Where a piston rod leaves a small air cylinder, an O-ring seals it. This part keeps that O-ring in its recess.
- Seat: 6 mm bore in an aluminium body, 3 mm deep from the cylinder's end face, with a 0.3 mm chamfer at its mouth
- O-ring recess beyond it: 4.6 mm across and 1.4 mm deep, for a 2.8 × 1 ring
- Rod: 2.98 mm, guided in a 3.07 mm bore of the body just beyond the recess; it must not touch this part
- A 7 mm rubber washer strikes the end face with up to about 100 N, so the face must be flush
- 8 bar from the cylinder side
- Goes in from the cylinder, and must come out the same way for a new O-ring, with hand tools
- 1,200 a year

Both air and blows push this washer into its seat, so a press fit is enough to hold it: 6.06 mm in a 6 mm bore. A taper over the leading 1 mm starts it straight at the bottom of a deep cylinder.

It is 3 mm long, the depth of the seat, which leaves its flat end flush for the rubber. I turn it from brass, then face that end after parting off.

The bore is 3.3 mm. That clears the rod by 0.16 mm all round, and it is also the core size of M4. To change the O-ring, the fitter cuts a thread in the washer with an M4 tap and pulls it out. The tap needs a short lead, of 2 to 3 threads, and must stop 4 mm below the end face: at 4.4 mm it would cut into the rod's guide. Brass is easy to tap; the pull that so tight a fit needs has to be tested. A new washer goes in with the new seal. The bore's edge on the O-ring side is chamfered.

The model, in build123d:

```python
"""Seal washer. Keeps the O-ring in its recess and takes the blows of the rubber washer"""

from build123d import *

SMALL_LEAD = 0.2
WASHER_H = 3
WASHER_D, WASHER_BORE, WASHER_LEAD = 6.06, 3.3, 1  # an M4 tap in its bore draws it out for a new rod seal

with BuildPart() as washer:
    with BuildSketch(Plane.XZ):
        Polygon(
            (WASHER_BORE / 2, 0), (WASHER_D / 2, 0), (WASHER_D / 2, WASHER_H - WASHER_LEAD),
            (WASHER_D / 2 - SMALL_LEAD, WASHER_H), (WASHER_BORE / 2 + SMALL_LEAD, WASHER_H),
            (WASHER_BORE / 2, WASHER_H - SMALL_LEAD), align=None)
    revolve(axis=Axis.Z)

result = washer.part
```
